- Turns a microtome's main shaft into the 60 mm stroke of its cutting carriage, and balances that carriage so that it stays where it is left.
- Datum: shaft axis. Shaft seat 15 mm, pressed, with a 5 x 5 x 16 key.
- A 10 mm pin is pressed in 30 mm from the axis and carries the carriage's sliding block.
- Balance wanted opposite the pin: about 95 kg mm.
- A proximity switch beside it, about 60 mm from the axis, must see metal for half of each turn and nothing for the other half.
- Room: 99 mm radius above the deck; 25 mm along the shaft between carriage and bearing block.
- Torque up to 3.6 N m, 93 rpm.
- 300 pieces a year.

Balance sets the shape. A half disc of radius R and thickness t has a moment of 2/3 R³ t ρ. With 96 mm, 22 mm and steel that is 102 kg mm; the arm to the pin takes back about 4, which leaves some 98. In aluminium the same disc would give about 35, so the weight has to be steel and I make the whole crank from one C45 plate.

The radius leaves 3 mm inside the room, and the thickness 3 mm for running clearance. The straight edges of the half disc pass the switch half a turn apart, so they serve as its two marks without an extra flag.

The upper side is only a 30 mm wide arm with a round end about the pin, since metal there works against the balance. It is milled from plate. Both holes are reamed in one set-up, which keeps the pin parallel to the shaft, and the keyway is broached.

The model, in OpenSCAD:

```openscad
// Crank. z is the shaft axis and counts from the microtome's middle plane, 33.5 mm off the crank's near face.

$fn = 96;

TIGHT = 0.02;
SHAFT_D = 15;
CRANK_R = 30;
CRANK_AT = [33.5, 55.5];
KEYWAY_W = 5;  // DIN 6885 5 x 5
KEYWAY_TO = SHAFT_D / 2 + 2.3;
COUNTERWEIGHT_R = 96;
ARM_R = 15;
eps = 0.01;

module counterweight() {
    r = COUNTERWEIGHT_R;
    offset(r = 4) offset(delta = -4)
        intersection() {
            circle(r, $fn = 360);
            translate([-r - 1, -r - 1]) square([2 * r + 2, r + 1]);
        }
}

module arm() {
    translate([0, CRANK_R]) circle(ARM_R);
    translate([-ARM_R, -ARM_R]) square([2 * ARM_R, CRANK_R + ARM_R]);
}

module web() {
    offset(r = -10) offset(delta = 10)
        union() {
            counterweight();
            arm();
        }
}

module keyed_bore() {
    circle(d = SHAFT_D);
    translate([0, -KEYWAY_W / 2]) square([KEYWAY_TO, KEYWAY_W]);
}

z0 = CRANK_AT[0];
z1 = CRANK_AT[1];

difference() {
    translate([0, 0, z0]) linear_extrude(z1 - z0) web();
    translate([0, 0, z0 - eps]) linear_extrude(z1 - z0 + 2 * eps) {
        keyed_bore();
        translate([0, CRANK_R]) circle(d = 10 - TIGHT);
    }
}
```
